A heated plate at 180 °C lies 30 mm above the floor of a vacuum case. Three shields side by side are to cut its radiation, so that the floor stays near 50 °C. This is the middle one.

Datum: centre of the floor's upper face, x along the case. The neighbouring shields begin at y ±367, and the case's end walls stand at x ±1,860. Two steel pins of 30 mm diameter rise from the floor into the plate at (0, 0) and (1350, 0). Their feet are 80 mm wide and 8 mm high.

The shield stands on the floor and must not touch the plate. The pins may keep it in place, but it must be free to expand, even at 180 °C. It has to pass little heat into the floor where it stands, and lift out once the plate is off.

It carries only itself, at 100 Pa. Sixty a year.

Black faces at 180 and 50 °C would exchange about 1.8 kW/m² by radiation. A bright aluminium sheet halfway between them reflects most of this. The shield is laser cut from 2 mm 5052-H32 and bent, 3,690 × 730 mm and 16 mm high, with 14 mm free above and below the sheet.

It stands on eight feet along each long edge, each 15 mm wide. They touch the floor on 480 mm² in all, a thirtieth of what two full flanges would, so they conduct little heat.

Between its edges the sheet sags by about 4 mm under its own weight, within the 6 mm that it has over the pins' feet. At 1 mm thickness it would sag four times as much and lie on them.

Two 40 mm holes pass the pins with 5 mm all round. From 20 to 180 °C the distance between the holes grows by 5 mm, half of the play that they have together.

The part in FreeCAD (millimetres):

```python
"""Middle heat shield."""

import FreeCAD as App
import Part
from FreeCAD import Vector

SHIELD_L, SHIELD_W, SHIELD_H, SHIELD_T, SHIELD_PLAY = 3690, 730, 16, 2, 10  # bright trays midway between plate and floor; their holes leave room to grow
SHIELD_FEET, SHIELD_FOOT_W, SHIELD_NOTCH = 8, 15, 7
PIN_D = 30
PIN_X = (0, 1350)


def rounded_bar(length, width, height, radius):
    """Bar along X, standing on z = 0, with its two long top edges rounded."""
    bar = Part.makeBox(length, width, height, Vector(-length / 2, -width / 2, 0))
    edges = [e for e in bar.Edges
             if abs(e.CenterOfMass.z - height) < 0.01 and abs(e.CenterOfMass.x) < 0.01]
    return bar.makeFillet(radius, edges)


def folded(length, width, height, t):
    """Sheet folded down along both long edges; the inside radius is one thickness."""
    outside = rounded_bar(length, width, height, 2 * t)
    inside = rounded_bar(length + 2, width - 2 * t, height - t, t)
    return outside.cut(inside)


def heat_shield():
    """Stands on feet folded from its long edges, round the pins."""
    tray = folded(SHIELD_L, SHIELD_W, SHIELD_H, SHIELD_T)
    pitch = (SHIELD_L - SHIELD_FOOT_W) / (SHIELD_FEET - 1)
    notch = pitch - SHIELD_FOOT_W
    cutters = []
    for k in range(SHIELD_FEET - 1):
        x = -SHIELD_L / 2 + SHIELD_FOOT_W + k * pitch
        for y in (-SHIELD_W / 2, SHIELD_W / 2):
            corner = Vector(x, y - SHIELD_NOTCH, -SHIELD_H)
            cutters.append(Part.makeBox(notch, 2 * SHIELD_NOTCH, 3 * SHIELD_H, corner))
    for x in PIN_X:
        cutters.append(Part.makeCylinder((PIN_D + SHIELD_PLAY) / 2, 2 * SHIELD_H, Vector(x, 0, 0)))
    return tray.cut(cutters).removeSplitter()


result = heat_shield()
Part.show(result)
```
